Grip on hard floors, carpet and 15 mm sills is this tyre's job on a robot vacuum whose axle runs 35 mm above the floor. Its plastic hub, measured from the wheel's outer face, has a 61.2 mm flange 1.9 mm thick, a 60 mm seat, and from 13.4 to 16.4 mm a 62 mm bead that ramps down and has ten notches 8° wide; the gearbox stands 23 mm away, and its fixed 55 mm disc stands in the wheel's open end. Each wheel carries 10 to 15 N, 100 N at worst, and drives with up to 0.9 N m; make 300,000 a year.

The tyre has to stay on by itself and bite on an edge. It is compression moulded in NBR, which withstands grease from the gearbox.

- The seat is moulded at 58.6 mm, so it stretches 2.4 % on the hub and grips without glue.
- The tread is moulded at 68.7 mm across the lugs, and stretching on the hub adds 1.3 mm, which brings it to 70 mm. Moulded at 70 mm, the tyre would grow to 71.3 mm on the hub and lift the axle by 0.65 mm.
- Ten ribs inside fill the bead's notches and take the torque, about 3 N each.
- The width is 18 mm. A lip 1.6 mm thick covers the end of the hub's rim and stays clear of the disc.
- Two rows of 20 lugs, 2.4 mm high, hook on sills. The rows stand half a pitch apart, so one row's lugs meet the floor in the other's gaps and the wheel runs more smoothly.
- Each lug tapers from 6.2 mm at its base to 3.4 mm, which stiffens it.
- The mould parts between the rows, where the pattern changes.

The model, in CadQuery:

```python
"""Tyre. z runs along the axle toward the gearbox; the wheel's outer face lies at z = 4.2."""

import cadquery as cq

WHEEL_D, WHEEL_Z = 70, (4.2, 22.2)
LUGS = 20
LUG_HEIGHT = 2.4
LUG_TOP = 3.4
LUG_BASE = 6.2
HUB_FACE_R, HUB_FACE_THICK, HUB_RIM_R, HUB_WALL = 30.6, 1.9, 30, 1.6
BEAD_R, BEAD_Z, BEAD_LAND = 31, (17.6, 20.6), 1                 # the rim ends in a bead, so that the tyre lies in a channel
BEAD_NOTCHES, BEAD_NOTCH_ANGLE = 10, 8                          # ribs of the tyre lie in them and take the drive
TYRE_STRETCH = 0.7                                              # a side, at the bore
TREAD_GROWTH = 1.3                                              # the tread is moulded this much under WHEEL_D, and stretching on the hub adds it


def hub_bore(less=0):
    """The room for the hub's face and the tyre's seat, with a lead-in at the outer face."""
    (z0, z1), face, seat = WHEEL_Z, HUB_FACE_R - less, HUB_RIM_R - less
    return (
        cq.Workplane("XZ")
        .polyline([
            (0, z0),
            (face + less, z0),
            (face, z0 + less),
            (face, z0 + HUB_FACE_THICK),
            (seat, z0 + HUB_FACE_THICK),
            (seat, BEAD_Z[1]),
            # on the gearbox's side a lip covers the rim's end
            (HUB_RIM_R - HUB_WALL, BEAD_Z[1]),
            (HUB_RIM_R - HUB_WALL, z1),
            (0, z1),
        ])
        .close()
        .revolve(360, (0, 0, 0), (0, 1, 0))
    )


def bead_segment(less=0):
    """The bead between two notches; its ramp leads the tyre on."""
    (z0, z1), seat, crest = BEAD_Z, HUB_RIM_R - less, BEAD_R - less
    return (
        cq.Workplane("XZ")
        .polyline([(seat - 1, z0), (crest, z0), (crest, z0 + BEAD_LAND), (seat + 0.2, z1), (seat - 1, z1)])
        .close()
        .revolve(360 / BEAD_NOTCHES - BEAD_NOTCH_ANGLE, (0, 0, 0), (0, 1, 0))
    )


def make_tyre():
    (z0, z1), tip = WHEEL_Z, (WHEEL_D - TREAD_GROWTH) / 2
    root, middle = tip - LUG_HEIGHT, sum(WHEEL_Z) / 2
    flank = LUG_BASE / 2 + (LUG_BASE - LUG_TOP) / 2 / LUG_HEIGHT
    tyre = cq.Workplane("XY", origin=(0, 0, z0)).circle(root).extrude(z1 - z0)

    for z, turn in ((z0, 0), (middle, 180 / LUGS)):
        lug = (
            cq.Workplane("XY", origin=(0, 0, z))
            .polyline([(root - 1, -flank), (tip, -LUG_TOP / 2), (tip, LUG_TOP / 2), (root - 1, flank)])
            .close()
            .extrude(middle - z0)
            .edges("|Z").edges(">X").fillet(0.7)
        )
        for k in range(LUGS):
            tyre = tyre.union(lug.rotate((0, 0, 0), (0, 0, 1), turn + 360 * k / LUGS))

    tyre = tyre.cut(hub_bore(TYRE_STRETCH))
    bead = bead_segment(TYRE_STRETCH)
    for k in range(BEAD_NOTCHES):
        tyre = tyre.cut(bead.rotate((0, 0, 0), (0, 0, 1), 360 * k / BEAD_NOTCHES + BEAD_NOTCH_ANGLE / 2))
    return tyre


result = make_tyre()
```
